A drone's video unit has a bare metal underside of 30.5 x 32.5 mm and is screwed down on a flat plate that has openings beneath it. Something must lie between the two, so that the case touches neither the plate nor any stray wire or wet grass that comes up through the openings. Four M2 screws, kept off the plate by acetal bushes in its holes, pass through on a 25.5 mm square, centred on the unit. They reach about 3 mm into the unit's threads, so every tenth of thickness costs grip. The unit gives off up to 9 W and gets warm. 2,000 craft are built a year.

The job is electrical separation in the least thickness. PET film of 0.25 mm insulates far beyond the craft's battery voltage, stays flat under the screws and stands the warmth. It takes little from the thread's grip.

I cut it by laser, outline and holes in one pass. At 32 x 34 mm it stands out 0.75 mm beyond the case on every side, so a slightly shifted unit still doesn't reach past it. It has no openings but the screw holes, and so closes those of the plate under the case. The holes are 3 mm, 0.5 mm clear of the M2 screws all round, so the film drops into place without lining up exactly. The corners are rounded to 2 mm, so that they don't lift and catch.

The part in build123d (millimetres):

```python
"""Insulating film."""

from build123d import *

VIDEO_PITCH = 25.5
M3 = 3
FILM_W, FILM_L, FILM_T, FILM_R = 32, 34, 0.25, 2


def both_sides(points):
    """Each point, and its twin across the centre line."""
    return [(side * x, y) for x, y in points for side in (1, -1)]


def square(pitch, y=0):
    return both_sides([(pitch / 2, y - pitch / 2), (pitch / 2, y + pitch / 2)])


with BuildPart() as film:
    with BuildSketch():
        RectangleRounded(FILM_W, FILM_L, FILM_R)
        with Locations(square(VIDEO_PITCH)):
            Circle(M3 / 2, mode=Mode.SUBTRACT)
    extrude(amount=FILM_T)

result = film.part
```
